- Body of an outboard's battery-charging regulator: it holds the circuit and sheds its heat. 20,000 a year.
- Datum: bracket face z = 0; y = 0 midway between the bolts, x = 0 3.5 mm from their line, towards the tile.
- Bracket: two M6 bolts at x = -3.5, y = ±27, with 12 mm washers, 8 N·m.
- Heat: 24 W from a ceramic tile, 35 x 23 x 0.63, corners R3, centred at x = 5.5. It is bonded with a 0.15 film to a face at z = 13.5, facing the bracket.
- Control board: its face away from the bracket at z = 8, 23 wide from x = -11 to 26.2, widening to 31.4 between x = -16 and -22.5.
- Lead seal: rubber, x = -31 to -25, grooved for a wall about 2 thick with an opening 28 wide and 10.5 high from z = 0. Flanges 31.5 wide, 16 high outside and 12.7 inside.
- The circuit is flooded with liquid resin.
- Air 60 °C, 22 W/m²K, salt spray; bonded face below 120 °C.
- Room: 70 (x) x 75 (y) x 28 (z).

Holding 120 °C needs 24 / (22 x 60) = 0.018 m² of surface. Nine fins above a 2 mm deck and ribs below it give about 0.025 m².

Die casting in A380 forms fins, well, rests and bosses in one shot. The parting lies at the deck, and the fins taper from 2.2 mm to 1.5 mm at 1.5° a side. Six posts take the ejectors, and end 0.2 mm short of the foot so that their marks stay off the bracket. The casting is painted, because the copper in A380 makes it pit in salt spray; the tile's face stays bare for the bond.

The well opens toward the bracket. Its floor is milled 0.8 mm deeper for the tile, because a 0.15 mm bond needs a flat face; the rim locates the tile with 0.25 mm of play a side. The roof there is 3 mm thick. Four rests carry the board.

Bosses 13 mm across run from foot to washer seat, so the bolts clamp solid metal. Two fins stop at 38.5 mm to clear the bolt heads.

The model, in FreeCAD:

```python
"""Housing."""

import math

import FreeCAD as App
import Part
from FreeCAD import Vector

WIDTH, LENGTH, HEIGHT, CORNER_R = 58.2, 68, 25, 4
PARTING, DECK_LOW, DECK_TOP = 12, 11, 13
FIN_PITCH, FIN_ROOT, LONG_FIN, SHORT_FIN, END_FIN, END_FIN_TOP = 7, 2.2, 67.8, 38.5, 63.5, 23.8
FIN_L = [END_FIN, *2 * [LONG_FIN], *2 * [SHORT_FIN], *3 * [LONG_FIN], END_FIN]
FIN_X = [FIN_PITCH * (i - len(FIN_L) // 2) for i in range(len(FIN_L))]
FIN_DRAFT, FIN_END_DRAFT, RIB_DRAFT, RIB_END_DRAFT = 1.5, 4.5, 2.3, 6.5
SHOULDER_R, TIP_R, ROOT_R, EDGE_R, POCKET_R = 1.5, 0.6, 0.6, 0.5, 0.8
HUMP_TOP, HUMP_W, BAY_HUMP_W, HUMP_R = 16.5, 29.6, 38.6, 1
BOLT_SPACING, BOLT_HOLE, HOLE_CHAMFER = 54, 6.8, 0.3  # clearance for the engine's M6 bolts
BOLTS = [(-FIN_PITCH / 2, side * BOLT_SPACING / 2) for side in (1, -1)]
BOSS_D, SEAT_D, RECESS = 13, 12.4, 0.2
POSTS = [(FIN_X[1], 20.8, 5.5), (FIN_X[4], 16.4, 5), (FIN_X[7], 16.6, 5.5)]  # for the ejectors: x, y, diameter
WALL, WELL_L, WELL_W, WELL_R = 1.5, 54.6, 25.2, 1.3
BAY_W, BAY_END, BAY_RUNOUT = 33.6, -15.5, -10.5
LAND_X, LAND_W, LAND_H, NOTCH_W = -29.3, 36, 17.5, 28
FLOOR, WELL_DRAFT, NOTCH_H, LEDGE_X, LEDGE_Y = 12.7, 2.6, 10.5, -22.6, 12.1
REST_D, REST_Z, RESTS = 5, 8, [(-19, 16.5), (27, 7)]  # carry the control board, on both sides of the well
BED_X, BED_Z, BED_PLAY = 5.5, 13.5, 0.25  # milled into the floor; its rim locates the substrate
GROMMET_FRONT = -31
GROMMET_BACK = -25
GROMMET_R = 1.5
SUBSTRATE_L = 35
SUBSTRATE_W = 23
SUBSTRATE_R = 3


def slope(angle):
    return math.tan(math.radians(angle))


def rectangle(length, width, x=0, y=0):
    """Corners of a rectangle around (x, y), anticlockwise."""
    return [(x - length / 2, y - width / 2), (x + length / 2, y - width / 2),
            (x + length / 2, y + width / 2), (x - length / 2, y + width / 2)]


def rounded(corners, radii):
    """A closed wire along the corners, each rounded by its radius."""
    bends = []
    for i, (corner, radius) in enumerate(zip(corners, radii)):
        into = (corner - corners[i - 1]).normalize()
        out = (corners[(i + 1) % len(corners)] - corner).normalize()
        half = into.getAngle(out) / 2
        reach = radius * math.tan(half)
        middle = corner + (out - into).normalize() * (radius / math.cos(half) - radius)
        bends.append((corner - into * reach, middle, corner + out * reach))
    edges = []
    for i, (start, middle, end) in enumerate(bends):
        edges.append(Part.LineSegment(bends[i - 1][2], start).toShape())
        if radii[i]:
            edges.append(Part.Arc(start, middle, end).toShape())
    return Part.Wire(edges)


def tapered(plan, z, height, taper, radius=0):
    """A block on an anticlockwise plan at z, which narrows by the taper towards its other end."""
    gap = abs(height) * slope(taper)
    near = [Vector(x, y, z) for x, y in plan]
    far, far_radii = [], []
    for i, corner in enumerate(near):
        into = (corner - near[i - 1]).normalize()
        out = (near[(i + 1) % len(near)] - corner).normalize()
        outward = (into + out).cross(Vector(0, 0, 1)) * (1 / (1 + into.dot(out)))
        far.append(corner - outward * gap + Vector(0, 0, height))
        convex = into.cross(out).z > 0
        far_radii.append((radius - gap if convex else radius + gap) if radius else 0)
    return Part.makeLoft([rounded(near, [radius] * len(near)), rounded(far, far_radii)], True, True)


def bar(corners, radii, start, end):
    """A bar along x; the corners of its profile are (y, z)."""
    profile = rounded([Vector(start, y, z) for y, z in corners], radii)
    return Part.Face(profile).extrude(Vector(end - start, 0, 0))


def joints(whole, pieces):
    """The edges of the whole that lie on no edge of its pieces."""
    old = Part.Compound([edge for piece in pieces for edge in piece.Edges])
    found = []
    for edge in whole.Edges:
        middle = edge.valueAt((edge.FirstParameter + edge.LastParameter) / 2)
        if Part.Vertex(middle).distToShape(old)[0] > 0.0001:
            found.append(edge)
    return found


def between(edges, low, high):
    return [e for e in edges if low <= e.CenterOfMass.z <= high]


def both_sides(half):
    return [(x, -y) for x, y in half] + half[::-1]


def well_plan(wall=0):
    """Corners of the well at its rim, widened by wall; its ends lie in the outer ribs."""
    return both_sides([(-WELL_L / 2 - wall / 3, BAY_W / 2 + wall), (BAY_END + wall, BAY_W / 2 + wall),
                       (BAY_RUNOUT + wall / 3, WELL_W / 2 + wall), (WELL_L / 2 + wall / 3, WELL_W / 2 + wall)])


def blade(length, height, draft, end_draft):
    """A blade that stands on the parting, or hangs from it if its height is negative."""
    side, end, reach = FIN_ROOT / 2, length / 2, abs(height)
    tip_side, tip_end = side - reach * slope(draft), end - reach * slope(end_draft)
    wedge = Part.makeWedge(-side, 0, -end, -tip_end, -tip_side, side, reach, end, tip_end, tip_side)
    wedge.rotate(Vector(0, 0, 0), Vector(1, 0, 0), math.copysign(90, height))
    wedge.translate(Vector(0, 0, PARTING))
    return wedge


def fin(length):
    top = END_FIN_TOP if length == END_FIN else HEIGHT
    body = blade(length, top - PARTING, FIN_DRAFT, FIN_END_DRAFT)
    shoulders = [e for e in body.Edges if e.CenterOfMass.z > top - 0.01 and abs(e.CenterOfMass.x) < 0.01]
    body = body.makeFillet(SHOULDER_R, shoulders)
    flanks = [e for e in body.Edges if e.CenterOfMass.z > PARTING + 0.01 and abs(e.CenterOfMass.x) > 0.01]
    return body.makeFillet(TIP_R, flanks)


def rib(length):
    body = blade(length, -PARTING, RIB_DRAFT, RIB_END_DRAFT)
    return body.makeFillet(EDGE_R, between(body.Edges, 1, PARTING - 1))


def post(d, seam):
    """A round post; the seam of its cone, at this angle, is buried in a wall or rib."""
    cone = Part.makeCone(d / 2, d / 2 + PARTING * slope(FIN_DRAFT), PARTING)
    return cone.rotated(Vector(0, 0, 0), Vector(0, 0, 1), seam)


def deck_outline(height, angle):
    return tapered(rectangle(WIDTH, LENGTH), PARTING, height, angle, CORNER_R)


def deck(low, high):
    length, width = WIDTH + FIN_PITCH, LENGTH + FIN_PITCH
    return Part.makeBox(length, width, high - low, Vector(-length / 2, -width / 2, low))


def finned_side():
    """The casting above the parting: deck, hump over the well, and fins."""
    humps = []
    for width, end in ((HUMP_W, FIN_X[-1]), (BAY_HUMP_W, FIN_X[1])):
        foot = width / 2
        crest = foot - (HUMP_TOP - DECK_TOP) * slope(FIN_END_DRAFT)
        corners = [(-LENGTH / 2, PARTING), (LENGTH / 2, PARTING), (LENGTH / 2, DECK_TOP), (foot, DECK_TOP),
                   (crest, HUMP_TOP), (-crest, HUMP_TOP), (-foot, DECK_TOP), (-LENGTH / 2, DECK_TOP)]
        humps.append(bar(corners, [0, 0, 0, *4 * [HUMP_R], 0], FIN_X[0], end))
    base = deck(PARTING, DECK_TOP).multiFuse(humps).removeSplitter()
    fins = [fin(length).translated(Vector(x, 0, 0)) for x, length in zip(FIN_X, FIN_L)]
    top = base.multiFuse(fins).removeSplitter()
    top = top.makeFillet(ROOT_R, joints(top, [base, *fins]))
    return top.common(deck_outline(HEIGHT, FIN_DRAFT)).removeSplitter()


def ribbed_side():
    """The casting below the parting: the well's walls, ejector posts, bolt bosses and ribs."""
    walls = tapered(well_plan(WALL), 0, PARTING, -RIB_DRAFT)
    posts = [post(d, -90 * side).translated(Vector(x, side * y, 0)) for x, y, d in POSTS for side in (1, -1)]
    low = walls.multiFuse(posts).removeSplitter()
    low = low.makeFillet(POCKET_R, between(joints(low, [walls, *posts]), WALL, DECK_LOW))

    pieces = [post(BOSS_D, math.copysign(60, -y)).translated(Vector(x, y, 0)) for x, y in BOLTS]
    pieces += [rib(BOLT_SPACING if length == SHORT_FIN else length).translated(Vector(x, 0, 0))
               for x, length in zip(FIN_X, FIN_L)]
    ribbed = low.multiFuse(pieces).removeSplitter()
    ribbed = ribbed.makeFillet(POCKET_R, between(joints(ribbed, [low, *pieces]), WALL, DECK_LOW))

    plate = deck(DECK_LOW, PARTING)
    whole = ribbed.fuse(plate).removeSplitter()
    whole = whole.makeFillet(ROOT_R, joints(whole, [ribbed, plate]))
    return whole.common(deck_outline(-HEIGHT, RIB_DRAFT)).removeSplitter()


def well():
    """The room for the circuit; its bay is deep only where the grommet stands."""
    room = tapered(well_plan(), 0, FLOOR, WELL_DRAFT, WELL_R)
    room = room.makeFillet(EDGE_R, [e for e in room.Edges if e.CenterOfMass.z > FLOOR - 0.01])
    for side in (1, -1):
        plan = rectangle(-2 * LEDGE_X, BAY_W, 0, side * (LEDGE_Y + BAY_W / 2))
        room = room.cut(tapered(plan, FLOOR, DECK_LOW - FLOOR, WELL_DRAFT))
    room = room.removeSplitter()
    height = FLOOR - REST_Z
    rests = [Part.makeCone(REST_D / 2, REST_D / 2 + height * slope(WELL_DRAFT), height, Vector(x, y, REST_Z))
             for x, y in both_sides(RESTS)]
    rested = room.cut(rests).removeSplitter()
    return rested.makeFillet(EDGE_R, between(joints(rested, [room, *rests]), REST_Z + 1, HEIGHT))


def casting():
    """The housing without its bolt holes and its bed."""
    land = rectangle(WALL, LAND_W, LAND_X + WALL / 2)
    lands = [tapered(land, PARTING, reach, FIN_DRAFT) for reach in (LAND_H - PARTING, -PARTING)]
    body = finned_side().fuse(ribbed_side()).removeSplitter()
    body = body.multiFuse(lands).removeSplitter()
    body = body.cut(well())

    foot = NOTCH_W / 2
    crest = foot - NOTCH_H * slope(WELL_DRAFT)
    notch = bar([(-foot, 0), (foot, 0), (crest, NOTCH_H), (-crest, NOTCH_H)], [0, 0, GROMMET_R, GROMMET_R],
                GROMMET_FRONT, GROMMET_BACK)
    body = body.cut(notch)

    # washer seats and ejector faces
    faces = [Part.makeCylinder(SEAT_D / 2, 2 * RECESS, Vector(x, y, DECK_TOP - RECESS)) for x, y in BOLTS]
    faces += [Part.makeCylinder((d + RECESS) / 2, 2 * RECESS, Vector(x, side * y, -RECESS))
              for x, y, d in POSTS for side in (1, -1)]
    return body.cut(faces)


def tile(thickness, play=0):
    """A plate with the substrate's outline."""
    corners = [Vector(x, y, 0) for x, y in rectangle(SUBSTRATE_L + 2 * play, SUBSTRATE_W + 2 * play)]
    return Part.Face(rounded(corners, [SUBSTRATE_R + play] * 4)).extrude(Vector(0, 0, thickness))


def bed():
    return tile(BED_Z - DECK_LOW, BED_PLAY).translated(Vector(BED_X, 0, DECK_LOW))


housing = casting().cut(bed())
for x, y in BOLTS:
    hole = Part.makeCylinder(BOLT_HOLE / 2, HEIGHT, Vector(x, y, 0))
    chamfer = Part.makeCone(BOLT_HOLE / 2 + HOLE_CHAMFER, BOLT_HOLE / 2, HOLE_CHAMFER, Vector(x, y, 0))
    housing = housing.cut(hole).cut(chamfer)

result = housing
Part.show(result)
```
